Design the body of a weatherproof camera housing for a tilting robot head; 400 a year. The same part serves left and right, turned round.

Measure from the tilt axis where it crosses the housing's middle, 42 out from the flange that carries it. That flange has a 33.8 mm pilot, 3 long, a lock nut 32 across in front of it, and four M4 threads at 38 fore and aft by 24 high. Its screws can only be driven from the far side.

Inside go a camera, 50 × 60 × 60 plus its lens, and a video unit, 44 × 56 × 40, both on a bar 25 wide and 12 high that is screwed from below at ±72. Plates close both ends, each with four M3 screws at 70 × 44. A second housing hangs on the far side by three M4 screws on a 23 mm circle, with a lead between. A sun shield needs M4 threads on top at ±95.

Tilt torque is 12 N m.

Nearly every neighbour wants thicker metal in one strip along the length, so the section is extruded to suit, in 6063. Walls are 3 mm, but 8 mm on the flange side, and 6 mm in two ribs 26 wide at top and bottom. The lower rib seats the bar; the upper one is tapped for the shield.

Outside it is 84 × 96 with 22 mm bevels, which cut off corners that the camera leaves empty. Bosses 10 mm wide run along the inside and are tapped M3 at both ends for the plates. At 252 long, camera and video unit stand one behind the other with room for the plugs.

A 34 mm bore takes the flange's pilot and lets the lock nut in. Opposite its four screw holes, 8 mm holes let the driver through. The screws sit 22.5 from the axis, so 12 N m loads each with 12 / (4 × 0.0225) = 133 N.

The tube is sawn, the seat is milled, and the other holes are drilled in a jig.

CAD program (build123d, mm):

```python
"""Octagon tube."""

import math
from build123d import *

PITCH = {2: 0.4, 3: 0.5, 4: 0.7, 5: 0.8, 6: 1, 8: 1.25, 12: 1.75, 16: 1, 22: 1.5}
CLEAR = {2: 2.4, 3: 3.4, 4: 4.5, 5: 5.5, 6: 6.6, 8: 9}
SIDES = (-1, 1)  # left and right, seen from the front
LEAD_IN = 0.5
BUSH_HOLE = 8
FLANGE_PILOT = 34
FLANGE_HOLES = (38, 24)
OCTAGON_X, OCTAGON, OCTAGON_BEVEL, OCTAGON_L = 125, (84, 96), 22, 252
TUBE_WALL, TUBE_SIDE, TUBE_RIB, PORT_D = 3, 8, 6, 9
OCTAGON_PORTS = (70, 44)
SHIELD_SCREW_Y = 95
SLED, SLED_SCREW_Y = (25, 160, 12), 72
X, Y, Z = Vector(1, 0, 0), Vector(0, 1, 0), Vector(0, 0, 1)
DOWN = (Align.CENTER, Align.CENTER, Align.MAX)


def facing(at, way, across=None):
    """A place at a point, with its z along a way."""
    way = Vector(way)
    return Plane(at, across or (Y if abs(way.X) > 0.9 else X), way).location


def grid(wide, long, z=0, way=Z, at=(0, 0)):
    """Four places at the corners of a rectangle."""
    return [facing((at[0] + i * wide / 2, at[1] + j * long / 2, z), way) for j in SIDES for i in SIDES]


def circle(r, angles, z=0, way=Z):
    return [facing((r * math.cos(math.radians(a)), r * math.sin(math.radians(a)), z), way) for a in angles]


def deeper(places, by):
    return [place * Pos(0, 0, -by) for place in places]


def behind(places, by):
    """The same places on the far face of a wall, looking the other way."""
    return [place * Rot(180, 0, 0) for place in deeper(places, by)]


def within(frames, places):
    return [frame * place for frame in frames for place in places]


TWIN_WAY = facing((OCTAGON_X + OCTAGON[0] / 2 - TUBE_WALL, 0, 0), -X, Z)
TWIN_SCREWS = within([TWIN_WAY], circle(11.5, (0, 120, 240)))
SLED_SCREWS = [facing((0, s * SLED_SCREW_Y, -TUBE_RIB), -Z) for s in SIDES]


def holes(places, d, depth, mode=Mode.SUBTRACT):
    with Locations(*places):
        Cylinder(d / 2, depth, align=DOWN, mode=mode)


def tapped(places, d, depth):
    """A blind thread, with its core hole three pitches deeper."""
    holes(places, d, depth)
    holes(places, d - PITCH[d], depth + 3 * PITCH[d])


def ported(outside, inside, ports, d):
    """The section of an extruded tube, with a boss for a screw at each port."""
    with BuildSketch() as room:
        add(inside)
        with GridLocations(*ports, 2, 2):
            Circle(d / 2, mode=Mode.SUBTRACT)
        add(room.faces().sort_by(SortBy.AREA)[-1], mode=Mode.REPLACE)
        fillet(room.vertices(), 1)
    return outside - room.sketch


def octagon(wide, high, bevel, at=(0, 0)):
    with BuildSketch() as sketch:
        with Locations(at):
            Rectangle(wide, high)
        chamfer(sketch.vertices(), bevel)
        fillet(sketch.vertices(), 3)
    return sketch.sketch


def octagon_section():
    """x points away from the head; the inboard wall is thick for the flange's screws."""
    with BuildSketch() as room:
        add(octagon(OCTAGON[0] - 2 * TUBE_WALL, OCTAGON[1] - 2 * TUBE_WALL, OCTAGON_BEVEL - 0.6 * TUBE_WALL))
        with Locations((-OCTAGON[0] / 2, 0)):
            Rectangle(2 * TUBE_SIDE, OCTAGON[1], mode=Mode.SUBTRACT)
        with GridLocations(1, OCTAGON[1], 1, 2):
            Rectangle(SLED[0] + 1, 2 * TUBE_RIB, mode=Mode.SUBTRACT)
    return ported(octagon(*OCTAGON, OCTAGON_BEVEL), room.sketch, OCTAGON_PORTS, PORT_D + 1)


def end_ports(ports, long):
    return within([facing((0, s * long / 2, 0), s * Y) for s in SIDES], grid(*ports))


FLANGE_SEAT = facing((-OCTAGON[0] / 2, 0, 0), -X, Z)
SEAT_HOLES = within([FLANGE_SEAT], grid(*FLANGE_HOLES[::-1]))
OCTAGON_ACCESS = behind(SEAT_HOLES, OCTAGON[0])
OCTAGON_TAPS = {"ends": end_ports(OCTAGON_PORTS, OCTAGON_L), "shield": [Pos(0, s * SHIELD_SCREW_Y, OCTAGON[1] / 2) for s in SIDES]}
OCTAGON_HOLES = within([Pos(-OCTAGON_X, 0, 0)], TWIN_SCREWS) + within([Pos(0, 0, TUBE_RIB - OCTAGON[1] / 2)], SLED_SCREWS)

with BuildPart() as tube:
    extrude(Plane.XZ * octagon_section(), OCTAGON_L / 2, both=True)
    tapped(OCTAGON_TAPS["ends"], 3, 10)
    holes(SEAT_HOLES, CLEAR[4], TUBE_SIDE)
    holes(OCTAGON_ACCESS, BUSH_HOLE, TUBE_RIB)
    holes(OCTAGON_TAPS["shield"], 4, TUBE_RIB)
    holes(OCTAGON_HOLES, CLEAR[4], TUBE_RIB)
    holes([FLANGE_SEAT], FLANGE_PILOT, TUBE_SIDE + LEAD_IN)
    holes([FLANGE_SEAT], BUSH_HOLE, OCTAGON[0])

result = tube.part
```
